- Purpose: hold a landing rangefinder that looks out of a drone's tail, and keep rain from passing round it.
- Datum: mid-plane of a 5 mm plywood rail inside the tail (z = 0); distances run forward from the tail's tip.
- Rangefinder: 22 mm cylinder, 35 mm long, 22 g. Its axis is at z = 20 and its rear face at 5 mm. An M3 thread in its underside lies at 26 mm and is 6 mm deep.
- Rail: 12.3 mm hole on the line of that thread.
- Belly shell: 6.4 mm hole on the same line, about 45 mm below the datum.
- Tail shell: at 34 mm its inside is about 34 mm to each side, 77 mm up and 50 mm down; it closes to a rounded tip, with a 24 mm hole on the rangefinder's axis.
- The unit must come out from behind with the shell closed.
- Landing shock 3 g; outdoors.
- 20 a year.

The load is under 1 N, so access and sealing decide the shape. It combines a bore, a groove and a cross pillar inside a curved shell, which suits sintered PA12 at 20 a year without a mould.

The rangefinder slides in from the tail through a 22.3 mm bore. A groove 2.7 mm wide and 25.2 mm across takes an O-ring with a 2 mm cord. The space left for it is 1.6 mm, so it is squeezed by a fifth. The wall is about 3 mm round most of the bore and 1.65 mm behind the groove.

One M3 screw holds the unit from below. A 12 mm pillar passes the rail and reaches the belly, with a 6.4 mm bore that guides screw and key up from the shell's hole. The head seats at z = 3, leaving 6 mm of nylon under the rangefinder. An M3 × 10 screw then enters the unit by 4 mm. A block 18 mm wide stands on the rail for gluing, and the outside is trimmed to follow the shell.

The part in CadQuery (millimetres):

```python
"""Rangefinder holder. The rangefinder slides in from the tail, and is held by one screw from below

y runs aft from the drone's nose, so the tail's tip is at y = POD_L; z = 0 is the mid-plane of the rail.
"""

import math
import cadquery as cq

SHELL = 0.7
STRONG_PLY = 5
GLUE = 0.14  # bond line under a skin
M3_CLEAR = 3.4
POD_L = 1350
POD_ROWS = ((100, 92, 89, 76), (350, 140, 156, 119), (675, 132, 183, 128), (1000, 101, 173, 120), (1250, 58, 122, 82))  # station, half width, above and below the seam
OVAL = ((1, 0), (0.97, 0.86), (0.72, 1.17), (-0.72, 1.17), (-0.97, 0.86), (-1, 0))  # Bezier poles of half a section
RANGE_D, RANGE_Z, RANGE_ENDS, RANGE_S, RANGE_SEAL_S, RANGE_SEAT, RANGE_PILLAR = 22, 20, (POD_L - 40, POD_L - 5), POD_L - 26, POD_L - 16, 3, 12
RANGE_KEY = 6.4


def upright(d, z0, z1):
    """A cylinder from z0 to z1 on the screw's axis."""
    return cq.Workplane("XY", origin=(0, RANGE_S, z0)).circle(d / 2).extrude(z1 - z0)


def along_y(d, y0, y1, z=RANGE_Z):
    """A cylinder from y0 to y1 at height z."""
    return cq.Workplane("ZX", origin=(0, y0, z)).circle(d / 2).extrude(y1 - y0)


def about(size, middle=0):
    return middle - size / 2, middle + size / 2


def pod_radius(turn, column):
    """An ellipse over the pod's length, filled out so that it passes through POD_ROWS."""
    s = POD_L * (1 - math.cos(turn)) / 2
    fullness = lambda r: r[column] * POD_L / 2 / math.sqrt(r[0] * (POD_L - r[0]))
    return math.sin(turn) * sum(fullness(r) * math.prod((s - q[0]) / (r[0] - q[0]) for q in POD_ROWS if q is not r) for r in POD_ROWS)


def pod_size(s, inset=0.0):
    """Half width, height and depth at station s, inset below the surface."""
    turn = math.acos(1 - 2 * (s - inset) / (POD_L - 2 * inset))
    run, sizes = POD_L / 2 * math.sin(turn), []
    for column in (1, 2, 3):
        rise = (pod_radius(turn + 1e-4, column) - pod_radius(turn - 1e-4, column)) / 2e-4
        sizes.append(pod_radius(turn, column) - inset * (math.hypot(rise, run) - math.cos(turn) * rise) / run)
    return sizes


def pod_stations(inset, count=32):
    return [inset + (POD_L - 2 * inset) * (1 - math.cos(0.03 + (math.pi - 0.06) * k / count)) / 2 for k in range(count + 1)]


def pod_body(inset=0.0):
    """The pod, inset below its surface."""
    sections = []
    for s in pod_stations(inset):
        half, height, depth = pod_size(s, inset)
        arcs = [cq.Edge.makeBezier([cq.Vector(half * x, s, rise * z) for x, z in OVAL]) for rise in (height, -depth)]
        sections.append(cq.Wire.assembleEdges(arcs))
    return cq.Workplane(obj=cq.Solid.makeLoft(sections))


holder = (
    along_y(RANGE_D + 6.5, RANGE_S - 8, POD_L)
    .union(cq.Workplane("XY", origin=(0, RANGE_S, STRONG_PLY / 2)).rect(18, 15).extrude(RANGE_Z - STRONG_PLY / 2))
    .union(upright(RANGE_PILLAR, -60, RANGE_SEAT))
    .intersect(pod_body(SHELL + GLUE / 2))
    .cut(along_y(RANGE_D + 0.3, RANGE_ENDS[0], POD_L, RANGE_Z + 0.15))
    .cut(along_y(RANGE_D + 3.2, *about(2.7, RANGE_SEAL_S)))  # squeezes the O-ring by a fifth
    .cut(upright(RANGE_KEY, -60, RANGE_SEAT))
    .cut(upright(M3_CLEAR, 0, RANGE_Z))
)

result = holder
```
